Design the output flange of the arm drives: the turning face to which the next arm link is bolted. Heights are from the drive's mounting face.

Below is the steel gear carrier, with its flat top at −8. From it rise to 0 a 10 mm stub with an M3 thread in its middle, and four 5.8 mm bosses with M4 threads on a 22 mm circle, at 45° and every 90° on. Two 4 mm drive pins on the same circle, at 0 and 180°, reach up to 12 and into the link.

Around it are a crossed roller bearing, 30 × 46 × 8, from −8 to 0, and a lip seal for a 34 mm shaft, between 1.7 and 4.7. The link lies on a face at 6 and centres on a 10 mm pilot, 3 high.

Peak torque is 39 N m. At the shoulder the next drive can also tilt the flange with 105 N m. Road dust reaches the seal. Six to a robot, 120 a year.

The torque goes from the carrier's pins straight into the link, so the flange's own work is to hold the bearing and take the tilt. It is turned from 7075 and then drilled.

The bearing seat is 30.01 mm and only 7.7 long, under a 34 mm shoulder. The ring is 8 wide, so the link's four M4 screws, which go through into the carrier, clamp the ring between shoulder and carrier. The flange turns with the arm, so at worst two of the screws lie on the tilt's axis and the other two stand 11 mm from it. Against 105 N m each of those takes roughly 105 / (2 × 0.011) = 4.8 kN. M4 screws of class 8.8 clamp with only about 4.4 kN, so these must be class 10.9 or 12.9, tightened to 6 kN.

The 34 mm shoulder is also the seal's track. It is hard anodised, because dust under the lip would score bare aluminium.

From below, a 10 mm recess and four of 6.2 mm swallow the stub and bosses. That leaves 0.9 mm outside each boss, which the bearing's ring backs. A sunk M3 screw in the middle holds the flange to the carrier before any link is fitted.

The model, in CadQuery:

```python
"""Small output flange."""

import cadquery as cq

LEAD_IN = 0.4
PILOT_PLAY = 0.04
RING_TIGHT = 0.01
CLEAR = {2: 2.4, 2.5: 2.9, 3: 3.4, 4: 4.5, 5: 5.5, 6: 6.6}
COUNTERBORE = {2: 4.4, 2.5: 5, 3: 6.2, 4: 7.8, 5: 9.5, 6: 11}
SPIGOT_HEIGHT = 3

nose = (50, 5)  # pilot diameter, height
ring = (47, 0.5, 5)  # thread, pitch, length of the bearing ring
seal = (34, 40, 3)
roller = (30, 46, 8)  # crossed roller bearing
m, count, circle = 4, 4, 22  # thread, count, circle
pins = (4, (0, 180))  # diameter, angles of the carrier's drive pins
centre = (3, 10)  # thread and length of the centre screw

face = nose[1] + 1
roller_top = nose[1] - ring[2]
roller_foot = roller_top - roller[2]
boss = round(1.45 * m, 1)

spigot, hub, top, foot = (10 - PILOT_PLAY) / 2, 10 / 2, face + SPIGOT_HEIGHT, roller_foot + 0.3
seat, race = roller_foot + 1.5 + centre[1], (roller[0] + RING_TIGHT) / 2

# flange, spigot and the seat of the bearing's inner ring
part = (
    cq.Workplane("XY", origin=(0, 0, roller_top))
    .circle(seal[0] / 2)
    .extrude(face - roller_top)
    .faces(">Z").edges().chamfer(LEAD_IN)
    .faces(">Z").workplane()
    .circle(spigot)
    .extrude(SPIGOT_HEIGHT)
    .faces(">Z").edges().chamfer(LEAD_IN)
    .faces("<Z").workplane()
    .circle(race)
    .extrude(roller_top - foot)
    .faces("<Z").edges().chamfer(LEAD_IN)
)

# hub recess and centre screw
part = (
    part.faces("<Z").workplane()
    .hole(2 * hub, 0.3 - foot)
    .faces("<Z").edges(cq.selectors.RadiusNthSelector(0)).chamfer(0.3)
    .faces(">Z").workplane()
    .cboreHole(CLEAR[centre[0]], COUNTERBORE[centre[0]], top - seat)
)

# the link's screws go on into the carrier, and so clamp the bearing's inner ring
part = (
    part.faces(">Z").workplane()
    .polarArray(circle / 2, 45, 360, count)
    .hole(CLEAR[m])
)

# pockets for the carrier's bosses, with a drill's point
boss_d = boss + 0.4
pocket = (
    cq.Workplane("XZ")
    .polyline([(0, foot), (boss_d / 2, foot), (boss_d / 2, 0.3), (0, 0.3 + 0.3 * boss_d)])
    .close()
    .revolve(360, (0, 0), (0, 1))
    .val()
)
part = part.cut(
    cq.Workplane("XY")
    .polarArray(circle / 2, 45, 360, count)
    .eachpoint(lambda place: pocket.moved(place))
)

# drive pins
part = (
    part.faces(">Z").workplane()
    .polarArray(circle / 2, pins[1][0], 360, len(pins[1]))
    .hole(pins[0])
)

result = part
```
